A domed cover of 0.6 mm sheet needs a strong thread in its top, because a whole lamp hangs from it. Datum: the flat top of the cover, plus upward.

The cover's hole is 11.7 mm, with eight 1 mm round notches centred on its edge. The part that screws in from above is a cord grip with a 12 mm shoulder. Below the shoulder its stem is plain for 1.5 mm, then M10 × 1 down to 7 mm. At least 4 mm of thread must engage and the shoulder must seat. A 9.5 mm flange, 1 mm thick, sits on the stem's lower end and must have room.

Pulls reach 60 N, and cord twist mustn't turn the joint. The outside is on show, gold-coloured. Below the cover, wires pass close by, so stay within 2 mm there. Quantity 30,000 a year.

Tapping the 0.6 mm sheet would give less than one turn, so the thread gets its own turned bush. It is C260 brass, because the spigot has to be rolled over cold and free-cutting brass may crack.

The visible part is 13.5 mm across and 6.5 mm high. A 10.2 mm recess, 1.7 mm deep, swallows the stem's plain length, so the shoulder seats and 4.8 mm of thread engages. The thread alone could unscrew as the cord twists, so it is locked with adhesive; the shoulder stays bare, because it carries the earth.

The spigot is 11.6 mm outside and 10.2 mm inside. Its 0.7 mm wall is thin enough to swage into the cover's eight notches, which stop it turning. It is then rolled out to 12.8 mm, just past the notch tips at 12.7 mm. The roll ends 1.2 mm below the cover's top face. At 60 N it shears with 60 / (π × 11.7 × 0.6) = 2.7 MPa. The 9.5 mm flange fits inside the spigot.

CAD program (OpenSCAD, mm):

```openscad
// Cap bush. Its spigot is swaged into the cap's serrations and rolled over inside.

$fn = 96;

EDGE = 0.3;
ENTRY = 10;
CAP_T = 0.6;
BUSH_D = 13.5;
BUSH_H = 6.5;
SPIGOT_D = 11.6;
SPIGOT_BORE = 10.2;
ROLL_D = 12.8;
ROLL_T = 0.6;
CAP_HOLE = 11.7;
SERRATIONS = 8;
SERRATION_D = 1;
BUSH_RECESS = 1.7;

eps = 0.01;

module serrated(d) {
    translate([0, 0, -CAP_T - eps])
        linear_extrude(CAP_T + 2 * eps) {
            circle(d = d);
            for (i = [0 : SERRATIONS - 1])
                rotate(i * 360 / SERRATIONS)
                    translate([CAP_HOLE / 2, 0])
                        circle(d = SERRATION_D);
        }
}

module roll() {
    translate([0, 0, -CAP_T - ROLL_T])
        cylinder(d = ROLL_D, h = ROLL_T);
}

module body() {
    rotate_extrude()
        polygon([
            [0, 0],
            [BUSH_D / 2, 0],
            [BUSH_D / 2, BUSH_H - EDGE],
            [BUSH_D / 2 - EDGE, BUSH_H],
            [0, BUSH_H]
        ]);
}

module bush() {
    difference() {
        union() {
            body();
            serrated(SPIGOT_D);
            roll();
        }
        translate([0, 0, -CAP_T - ROLL_T - eps])
            cylinder(d = ENTRY, h = CAP_T + ROLL_T + BUSH_H + 2 * eps);
        translate([0, 0, BUSH_H - BUSH_RECESS])
            cylinder(d = SPIGOT_BORE, h = BUSH_RECESS + eps);
        translate([0, 0, -CAP_T - ROLL_T - eps])
            cylinder(d = SPIGOT_BORE, h = CAP_T + ROLL_T + eps);
    }
}

bush();
```
